- Hollow shaft of one rotary axis in a measuring head. A belt pulley turns it, and a cup on its front carries the probe side.
- Datum: front face of the front bearing, forward positive, in mm.
- Two 20 x 32 x 7 bearings, at -7 to 0 and -32 to -25, with a loose spacer between their inner rings. Behind them come an encoder ring, bore 20.02, at -38 to -32, and an M20 x 1 lock nut at -44 to -38, which preloads the pair.
- Pulley, bore 20, from 1.5 to 18, with an M4 set screw at 15. Cup, bore 20, from 18 on, with two M6 set screws at 27, 90 degrees apart. Both must come off for service.
- Up to three leads, at most 3 mm thick, pass through and twist with the axis. A rubber bush, 11 mm across, grips them near the front.
- Load: 4.2 N m of torque, 5 N m of bending.
- Indoors; 80 a year.

Accuracy comes from how the bearings sit, so I build the shaft round them. The front seat is 20.01 mm, a tight fit against a 23.5 mm collar. The rear seat is 19.99 mm, so the lock nut can draw that ring up to the spacer and set the preload. The collar is 1.5 mm wide, and its other face locates the pulley.

In front of it the nose is 19.98 mm, so pulley and cup slide off. Two flats at 90 degrees, 9 mm from the axis and from 12 to 32 mm, take the set screws. Screw marks stay below the round surface and don't jam the cup.

A 10 mm bore runs right through for the leads and squeezes the 11 mm bush. It costs little strength: 5 N m gives less than 10 MPa, even at the flats. The tail is threaded M20 x 1 behind an 18.4 mm relief groove. Overall length is 84 mm.

I turn it from stainless 303 in two chuckings and mill the flats. It cuts well and needs no plating on the seats.

The model, in CadQuery:

```python
"""Head spindle. z points forward, and the front bearing's front face is at z = 6: each z here is 6 mm more than in the brief."""

import cadquery as cq

PRESS = 0.02
BEARING_6804_W = 7
DISC_T = 6
HUB_L = 26
SPINDLE_PULLEY_OFF = 7.5
SPINDLE_Z = (-42, 42)
SPINDLE_BORE = 10
NOSE_FLAT = 9
FLAT_Z = (18, 38)
NOSE_D = 19.98
FLAT_TURNS = (0, 90)


def slab(x, y, z):
    """A block between two values of each coordinate."""
    return (
        cq.Workplane("XY")
        .box(x[1] - x[0], y[1] - y[0], z[1] - z[0], centered=False)
        .translate((x[0], y[0], z[0]))
    )


def turned(*profile):
    """A body of revolution about z, from (diameter, z) corners."""
    return (
        cq.Workplane("XZ")
        .polyline([(d / 2, z) for d, z in profile])
        .close()
        .revolve(360, (0, 0, 0), (0, 1, 0))
    )


def spindle_profile():
    """The front bearing is pressed on against the collar; the rear one slides, so that the nut draws it up to the spacer."""
    tail, nose = SPINDLE_Z
    collar = SPINDLE_PULLEY_OFF
    relief = -HUB_L - 5
    seat = DISC_T - BEARING_6804_W
    tight, sliding = 20 + PRESS / 2, 20 - PRESS / 2
    return [
        (SPINDLE_BORE, tail), (18.4, tail), (sliding, tail + 0.8), (sliding, relief),
        (18.4, relief), (18.4, relief + 2), (sliding, relief + 2), (sliding, seat - 1),
        (tight, seat), (tight, DISC_T), (23.5, DISC_T), (23.5, collar),
        (NOSE_D, collar), (NOSE_D, nose - 0.5), (19, nose), (SPINDLE_BORE, nose),
    ]


spindle = turned(*spindle_profile())  # the tail is threaded M20 x 1 for a KM4 lock nut
for turn in FLAT_TURNS:
    flat = slab((NOSE_FLAT, 12), (-10, 10), FLAT_Z)  # for the set screws of pulley and cup
    spindle = spindle.cut(flat.rotate((0, 0, 0), (0, 0, 1), turn))

result = spindle
```
